We need a stiffener for the feet of a four-post gantry. Each post is a 220 mm square tube with a 7 mm wall, welded upright on the middle of a 540 × 480 mm base plate, with a seam all round its foot. One stiffener goes at the middle of each post face, square to it, between face and plate.

The worst load is the carriage running into its end buffers: 22 kN m at each foot, in either direction along the 540 side. On the 480 side the plate reaches 130 mm out from the post. One face has a 50 mm cable hole centred 665 mm above the plate; stay below it. The machine stands indoors in dust. We build twenty gantries a year with sixteen of these each, 320 in all.

The moment wants to tear the post's foot seam open. Across the bare 220 mm tube, 22 kN m is a pull of 100 kN. Between the outer ends of two opposite gussets, 470 mm apart, it is 47 kN.

So the foot runs 125 mm out, just inside the plate's nearer edge. The root is much taller, 460 mm, because the gusset meets the middle of a 7 mm wall and its push must be spread along it. That still ends well below the cable hole.

The outer edge stands upright to 240 mm, then slopes in to a tip 15 mm wide. The inner corner is cut off by 12 mm, so that the gusset passes the post's own seam.

It is plasma cut from 15.88 mm S235 plate, welded on both edges and painted with the post. A flat outline needs no tooling, and the same piece fits all four faces.

The model, in build123d:

```python
"""Foot gusset."""

from typing import NamedTuple
from build123d import *

class Rib(NamedTuple):
    """A gusset: `out` along its foot, `high` along its root, upright to `shoulder`, `top` wide at its tip."""
    out: float
    high: float
    shoulder: float
    top: float
    t: float


T16 = 15.88
FOOT_GUSSET = Rib(125, 460, 240, 15, T16)
SNIPE = 12
rib = FOOT_GUSSET

with BuildPart() as part:
    with BuildSketch():
        Polygon((SNIPE, 0), (rib.out, 0), (rib.out, rib.shoulder), (rib.top, rib.high), (0, rib.high), (0, SNIPE), align=None)
    extrude(amount=rib.t)

result = part.part
```
